Six arms of a drone meet under this upper deck, which also carries the electronics. Measure from the plate's centre; the arms lie every 60°.

- Threaded M2.5 points in each arm: one on its centre line at radius 67 mm, two at 97 mm along it and 15.3 mm to each side.
- Each arm has a step at 102 mm that faces the plate's edge, and in it a notch 5.5 mm wide that reaches 105 mm.
- Each arm leaves a cable opening between 71 and 92 mm, widening outward to 23 mm.
- A flight controller sits on M3 screws on a 45 mm square. Other gear is held by straps up to 25 mm wide.
- The deck also has places for a mast, dampers and rail hangers, set out from the line through two opposite arms. The mast takes three M3 screws 10 mm apart, in a row 52 mm to either side of that line. The dampers take M3 screws on a 70 mm square. The four rail hangers stand 30 mm along the line each way and 50 mm to either side; each has a 3.7 mm peg midway between two 2.2 mm tapping screws, which lie 14.8 mm apart along the line.
- Each arm pushes inward with 69 N at full thrust. The gear weighs 9 N.
- The deck must not short the electronics.
- The arms must be held at their angle while they are being screwed down.

Quantity: 10,000 a year, for outdoor use.

Electronics lie straight on this plate, so it must insulate as well as be stiff. FR4 sheet does both, and 1.6 mm is drilled and routed without a forming tool.

The edge lies at 101.7 mm, 0.3 mm inside the arms' steps. Round bays of 37 mm radius leave lobes 37.5 mm wide, enough for the outer screws 30.6 mm apart. A 5 mm tab on each lobe enters the arm's notch with 0.25 mm play each side, and so sets the arm's angle before its screws are tight.

The cable windows follow the openings in the arms. About 25 mm² of sheet remains beside each, so 69 N gives under 3 MPa.

Strap slots are 30 × 4.6 mm. Screw holes are 2.9 mm for M2.5 and 3.2 mm for M3. The windows' inside corners are 1 mm or more, for a 2 mm cutter; those beside the tabs are 0.5 mm and need a finer one. Further holes for a mast, dampers and rail hangers complete the pattern.

The part in build123d (millimetres):

```python
"""Top plate."""

import functools
import math
from build123d import *

def sin(angle):
    return math.sin(math.radians(angle))


def cos(angle):
    return math.cos(math.radians(angle))


SIDES = (1, -1)
SCREW_HOLE = 2.9
TAPPING_HOLE = 2.7
ARMS = 6
PLATE_T = 1.6
ROOT_X = 93
WINDOW_X = 70.8
WINDOW_TIP_HALF = 3.2
WINDOW_HALF = 13
WINDOW_CORNER = 3
TOP_SCREWS = [(67, 0), (97, 15.3), (97, -15.3)]
TAB_X = 104.8
TAB_HALF = 2.5
TOP_LOBE, TOP_BAY_AT, TOP_BAY_R = 101.7, 111.5, 37
LOBE_CORNER, ROUTER_R = 1.5, 1
CENTRE_WINDOW, STRAP_SLOT = (34, 49), (30, 4.6)
STRAP_AT, TAIL_SLOT_Y, INNER_SLOT_X, OUTER_SLOT_X = 42, 61, 25, 58
SIDE_WINDOW, SIDE_WINDOW_AT, SIDE_WINDOW_TURN = (11, 24.5), (47.5, 36.5), 33
STACK_SQUARE, STACK_Y, STACK_HOLE = 45, 32, 3.2  # takes a flight controller on M3 screws or stand-offs, on the 45 mm square
MAST_Y, MAST_PITCH, DAMPER_AT = 52, 10, 35
RAIL_X = 30
HANGER_Y = 50
HANGER_PITCH = 7.4
PEG_HOLE = 4


def four(x, y):
    return [(a * x, b * y) for a in SIDES for b in SIDES]


def round_arms(points, arms=range(ARMS)):
    """Points given along one arm, repeated at each of the arms."""
    turns = [360 / ARMS * k for k in arms]
    return [(x * cos(a) - y * sin(a), x * sin(a) + y * cos(a)) for a in turns for x, y in points]


HANGER_SEATS = four(RAIL_X, HANGER_Y)
HANGER_SCREWS = [(x + s * HANGER_PITCH, y) for x, y in HANGER_SEATS for s in SIDES]
STACK_HOLES = four(STACK_SQUARE / 2, STACK_SQUARE / 2) + [(0, s * STACK_Y) for s in SIDES]


def lobe_window(start, end, half):
    """The three-cornered cable window at an arm's root."""
    with BuildSketch() as window:
        Polygon((start, -WINDOW_TIP_HALF), (end, -half), (end, half), (start, WINDOW_TIP_HALF), align=None)
        fillet(window.vertices().group_by(Axis.X)[-1], WINDOW_CORNER)
        fillet(window.vertices().group_by(Axis.X)[0], 1.5 * ROUTER_R)
    return window.sketch


def plate_outline(lobe, bay_at, bay_r):
    """Six lobes with a round bay between each two."""
    with BuildSketch() as outline:
        RegularPolygon(lobe, ARMS, major_radius=False, rotation=180 / ARMS)
        with PolarLocations(bay_at, ARMS, start_angle=180 / ARMS):
            Circle(bay_r, mode=Mode.SUBTRACT)
        fillet(outline.vertices(), LOBE_CORNER)
    return outline.sketch


def top_plate_holes():
    mast = [(k * MAST_PITCH, s * MAST_Y) for k in (-1, 0, 1) for s in SIDES]
    return [(SCREW_HOLE, round_arms(TOP_SCREWS)), (STACK_HOLE, mast + STACK_HOLES + four(DAMPER_AT, DAMPER_AT)),
            (TAPPING_HOLE, HANGER_SCREWS), (PEG_HOLE, HANGER_SEATS)]


@functools.cache
def top_plate_shape():
    with BuildSketch() as shape:
        add(plate_outline(TOP_LOBE, TOP_BAY_AT, TOP_BAY_R))
        with PolarLocations(TOP_LOBE, ARMS):
            RectangleRounded(2 * (TAB_X - TOP_LOBE), 2 * TAB_HALF, 1.5 * ROUTER_R)
        fillet([v for v in shape.vertices() if abs(math.hypot(v.X, v.Y) - math.hypot(TOP_LOBE, TAB_HALF)) < 0.001], ROUTER_R / 2)
        with PolarLocations(0, ARMS):
            add(lobe_window(WINDOW_X, ROOT_X, WINDOW_HALF), mode=Mode.SUBTRACT)
        RectangleRounded(*CENTRE_WINDOW, ROUTER_R, mode=Mode.SUBTRACT)
        with Locations(*[(s * x, 0) for s in SIDES for x in (INNER_SLOT_X, STRAP_AT, OUTER_SLOT_X)]):
            SlotOverall(*STRAP_SLOT, rotation=90, mode=Mode.SUBTRACT)
        with Locations(*[(0, y) for y in (-STRAP_AT, STRAP_AT, TAIL_SLOT_Y)]):
            SlotOverall(*STRAP_SLOT, mode=Mode.SUBTRACT)
        for x, y in four(*SIDE_WINDOW_AT):
            with Locations((x, y)):
                RectangleRounded(*SIDE_WINDOW, ROUTER_R, rotation=math.copysign(SIDE_WINDOW_TURN, x * y), mode=Mode.SUBTRACT)
    return shape.sketch


shape = top_plate_shape()
holes = top_plate_holes()
thickness = PLATE_T

with BuildPart() as plate:
    extrude(shape, amount=thickness, dir=(0, 0, 1))
    for d, points in holes:
        with Locations(*points):
            Hole(d / 2)

result = plate.part
```
